- Job: spaces the two plates of a robot's upper arm and holds the rear ear of the elbow servo.
- Datum: x from the shoulder axis toward the elbow, z from mid-height of the arm.
- Plates: inner faces at z ±15.5, 6 mm thick, each with slots 14.2 x 6.2 mm at x -12 and 10 and a screw place at x 26.
- Servo: the case begins at x 40. Its ear lies flat on the web's inner face, with 4.5 mm holes at x 35.5, z ±9 for M3 screws with washers.
- A hub of 12.5 mm radius turns with the arm at x 0, 1.5 mm inside that face.
- Load: the servo stalls at 3.5 N m, and its ear screws stand 75 mm apart along the arm.
- Indoor use, 40 a year.

Stalled, the servo pushes its rear ear up or down with 3.5/0.075 = 47 N. That acts in the plane of the web, so a flat plate is the right form: 6 mm plywood, laser cut.

It is 31 mm high and runs from x -24 to 39.8, which leaves 0.2 mm to the servo's case. The two ear screws pass 3.4 mm holes and bear on the wood with 47/(2 x 3 x 6) = 1.3 MPa. Only 2.6 mm of wood is left between these holes and the end. This is acceptable because the force runs along the end and not toward it.

The web's long edges press this load into the arm's plates. Two 14 mm tabs above and two below keep the web in its place and take any force along the arm. One edge screw at x 26 on each side holds them in; its pilot is 1.4 mm, drilled 11 mm deep. The web is the same above and below its middle, so it fits either arm.

The model, in FreeCAD:

```python
"""Outer link web. The elbow servo's rear ear is bolted to it.

Drawn flat: x is the arm's x, y is the arm's z, and the thickness runs along z.
"""

import FreeCAD as App
import Part
from FreeCAD import Vector


class Seam:
    def __init__(self, tabs, length, screws):  # places along the line where two plates meet
        self.tabs = tabs
        self.length = length
        self.screws = screws


Y = Vector(0, 1, 0)
T = 6  # set to the measured thickness of each batch
PLAY = 0.2
EDGE_PILOT = 1.4
EDGE_DEPTH = 11
M3_HOLE = 3.4
SERVO_BACK = 50
SERVO_FRONT = 16
SERVO_EAR = 9
SERVO_HOLES = [(x, y) for x in (-SERVO_BACK - SERVO_EAR / 2, SERVO_FRONT + SERVO_EAR / 2) for y in (-9, 9)]
LINK_GAP = 31  # between the upper arm's plates
ELBOW_X = 90
LINK_SEAM = Seam((-12, 10), 14, (26,))


def panel(x0, x1, y0, y1):
    return Part.makeBox(x1 - x0, y1 - y0, T, Vector(x0, y0, 0))


def holes(points, d):
    return [Part.makeCylinder(d / 2, T, Vector(x, y, 0)) for x, y in points]


def tabs(seam, y):
    """Tabs on the line y, the middle of the plate that they enter."""
    return [panel(x - seam.length / 2, x + seam.length / 2, y - T / 2, y + T / 2) for x in seam.tabs]


def pilots(seam, way, y):
    """Pilot holes for the seam's screws, drilled along way into the edge y."""
    return [Part.makeCylinder(EDGE_PILOT / 2, EDGE_DEPTH, Vector(x, y, T / 2), way) for x in seam.screws]


bolts = [(ELBOW_X + x, z) for x, z in SERVO_HOLES[:2]]
d = M3_HOLE

half = LINK_GAP / 2
web = panel(-24, ELBOW_X - SERVO_BACK - PLAY, -half, half)
cuts = holes(bolts, d)
for side in (-1, 1):
    web = web.fuse(tabs(LINK_SEAM, side * (half + T / 2)))
    cuts += pilots(LINK_SEAM, Y * -side, side * half)

result = web.removeSplitter().cut(cuts)
Part.show(result)
```
